- Holds a push handle, a small computer and a reset button at the back of a garden robot.
- Datum: y from the centre line, heights from the ground.
- In front of it: two level rails, 20 mm high, at heights 125 and 214, with M5 screws at y = ±105.
- Behind it: the handle's two legs, each with screws of 3.5 mm at heights 260 and 272, y = ±118.
- The computer: M4 threads at y = ±50, heights 145 and 195. Its lead comes from inside the frame over the upper rail, near y = 16.
- The button: M12 body at y = 118, height 234, with its own nut, 15 mm across flats, in front.
- Load: 175 N upward at the grip, about 40 mm behind the plate, when the rear is lifted.
- Outdoors. 2 a year.

One flat sheet can carry all three, so it is laser cut from aluminium 5052-H32, 5 mm thick, and painted. It is a U: a broad lower part bolted to both rails, and two arms that rise to the handle's legs. The gap between the arms starts at height 226, just above the upper rail, and lets the computer's lead over.

The arms are the stressed part. Each takes half of 175 N x 40 mm, so 3.5 N m. The weakest place is beside the 12.2 mm button hole, where 30 mm of width is left: 3500 / (30 x 5² / 6) = 28 MPa. The sheet yields at about 190 MPa, which leaves room for a hard sideways tug.

Above the rail the button's nut still has space to turn. Corners are rounded to 5 mm, because hands come near them.

The model, in CadQuery:

```python
"""Tail plate. Drawn flat: x is the vehicle's y, y its height."""

import cadquery as cq

TAIL_Z = (125, 214)
TAIL_BOLT_Y = 105
TAIL_SHEET = 5
HANDLE_FOOT_Y = 118
HANDLE_SCREW_Z = (260, 272)
RESET_AT = (HANDLE_FOOT_Y, 234)
RESET_D = 12
PC_Z = 170
PC_BOLT_Y = 50
CLEAR = {2: 2.4, 2.5: 2.9, 3: 3.4, 4: 4.5, 5: 5.5, 6: 6.6}
SIDES = (-1, 1)


def both(half, middle=0):
    return middle - half, middle + half


HANDLE_SCREWS = [(y, z) for y in both(HANDLE_FOOT_Y) for z in HANDLE_SCREW_Z]
PC_BOLTS = [(y, PC_Z + b * 25) for y in both(PC_BOLT_Y) for b in SIDES]

low, waist, top = TAIL_Z[0] - 12, TAIL_Z[1] + 12, HANDLE_SCREW_Z[1] + 8
outer, inner = HANDLE_FOOT_Y + 16, HANDLE_FOOT_Y - 16
half = [(outer, low), (outer, top), (inner, top), (inner - 12, waist)]
plate = (
    cq.Workplane("XY")
    .polyline(half + [(-u, v) for u, v in reversed(half)])
    .close()
    .extrude(TAIL_SHEET)
    .edges("|Z")
    .fillet(5)
    .faces(">Z")
    .workplane(origin=(0, 0, 0))
    .pushPoints([(y, z) for y in both(TAIL_BOLT_Y) for z in TAIL_Z])
    .hole(CLEAR[5])
    .pushPoints(HANDLE_SCREWS + PC_BOLTS)
    .hole(CLEAR[4])
    .pushPoints([RESET_AT])
    .hole(RESET_D + 0.2)
)

result = plate
```
